This screw works a latch and must never come out of its plastic housing. 100,000 a year.

- Datum z = 0: the seat of its head, in a 7.4 mm counterbore; +z faces the technician, who has a small cross-head driver (H1).
- Housing: a 3.2 mm hole down to z = -1.9; a web from z = -6.2 to -7.1 with a 2.5 mm slot; behind it a 3.8 mm hole, blocked at z = -10.9 by a threaded insert, which is set only after the screw is in.
- Latch piece: M3 × 0.5 thread, 2.7 long. Its front face moves between z = -1.9 (clamped, 500 N) and z = -3.5 (fully back).
- The screw must turn the latch piece by friction, and hold its setting under vibration.
- Unscrewed past the rear position, it must run free rather than strain anything, then find the thread again.
- A spring 3.0 outside, 2.6 inside and 3.1 long sits behind the web and draws the head onto its seat.

Running free sets the thread's length. It ends at z = -5.2, so when the screw has risen 1.7 mm it leaves the latch piece, whose front face is then at -3.5. The spring pulls it back into the thread.

The screw is headed in C10C steel, the thread rolled, and the surface blackened. The head is 6.4 mm across, which spreads 500 N at 21 MPa on the plastic.

Behind the thread a 2.3 mm neck passes the web's slot and the spring. The tip is hollow, so it can be rolled over in place to a 3.2 mm flare with little force, from behind and before the insert is set. The screw is supplied with this tip straight: 2.3 mm across, ending at z = -11.2, with a 1.6 mm bore 1.55 deep. Rolling shortens it by 0.65 mm and leaves the bore 0.9 deep, as drawn. That flare retains the spring, and so the screw, and ends at z = -10.55, clear of the blocked end.

A blind 1.0 mm hole in its side at z = -4 takes a nylon pellet that wedges the thread. At that height it stays within the latch piece over its whole travel. The core there still has about 3.9 mm², so 500 N gives some 130 MPa.

The part in CadQuery (millimetres):

```python
"""Captive screw, drawn with its tip already rolled over in the housing."""

import math

import cadquery as cq

SEAT_Z = 15.9
WEB_Z = 9.7
WEB_T = 0.9
PAWL_T = 1.5
COLLAR_H = 1.2
THREAD, THREAD_PITCH, HEAD_D, HEAD_H, HEAD_RIM = 3, 0.5, 6.4, 2, 0.9
CROSS_L, CROSS_W, CROSS_CORE, CROSS_Z, PIT_D = 4, 0.8, 1.1, 0.6, 1.9  # takes an ISO 4757 H1 bit 2 deep; its wings don't taper
POP = 1.7  # undone, the screw rises out of the pawl's thread and spins free, so no stop takes a hand's torque
THREAD_L, ROLL_D, NECK_D = SEAT_Z - WEB_Z - COLLAR_H - PAWL_T + POP, 2.7, 2.3
PELLET_HOLE = 1
PELLET_L = 0.9
PELLET_AT = 4
PELLET_PROUD = 0.04
DRAG_L = 3.1
DRAG_Z = WEB_Z - WEB_T - DRAG_L
FLARE_D, FLARE_H, TIP_BORE, TIP_DEEP = 3.2, 0.35, 1.6, 0.9  # the hollow tip is rolled over behind the spring
LATCH_L = SEAT_Z - DRAG_Z + FLARE_H


def cross(length, width, core):
    arm = [(length / 2, -width / 2), (length / 2, width / 2), (core, width / 2), (width / 2, core)]
    turns = [(1, 0), (0, 1), (-1, 0), (0, -1)]
    return [(x * c - y * s, x * s + y * c) for c, s in turns for x, y in arm]


# the domed head is a cap of a sphere centred on the axis
dome_h = HEAD_H - HEAD_RIM
dome_r = ((HEAD_D / 2) ** 2 + dome_h**2) / (2 * dome_h)
half = math.asin(HEAD_D / 2 / dome_r) / 2
dome_mid = (dome_r * math.sin(half), HEAD_H - dome_r + dome_r * math.cos(half))

screw = (
    cq.Workplane("XZ")
    .polyline([
        (0, -LATCH_L),
        (FLARE_D / 2, -LATCH_L),
        (FLARE_D / 2, FLARE_H - LATCH_L),
        (NECK_D / 2, FLARE_H - LATCH_L),
        (NECK_D / 2, -THREAD_L - 0.4),
        (THREAD / 2, -THREAD_L),
        (THREAD / 2, -THREAD_PITCH),  # the rolled thread runs out under the head
        (ROLL_D / 2, -THREAD_PITCH),
        (ROLL_D / 2, 0),
        (HEAD_D / 2, 0),
        (HEAD_D / 2, HEAD_RIM),
    ])
    .threePointArc(dome_mid, (0, HEAD_H))
    .close()
    .revolve(360, (0, 0, 0), (0, 1, 0))
)

recess = (
    cq.Workplane("XY", origin=(0, 0, CROSS_Z))
    .polyline(cross(CROSS_L, CROSS_W, CROSS_CORE))
    .close()
    .extrude(HEAD_H)
)

# Room for the bit's point, under the cross.
recess_pit = (
    cq.Workplane("XZ")
    .polyline([(0, CROSS_Z), (PIT_D / 2, CROSS_Z), (PIT_D / 2 - 0.3, 0), (0, -0.2)])
    .close()
    .revolve(360, (0, 0, 0), (0, 1, 0))
)

tip_bore = cq.Workplane("XY", origin=(0, 0, -LATCH_L)).circle(TIP_BORE / 2).extrude(TIP_DEEP)

pellet_hole = (
    cq.Workplane("YZ", origin=(THREAD / 2 + PELLET_PROUD - PELLET_L, 0, -PELLET_AT))
    .circle(PELLET_HOLE / 2)
    .extrude(PELLET_L)
)

result = screw.cut(recess).cut(recess_pit).cut(tip_bore).cut(pellet_hole)
```
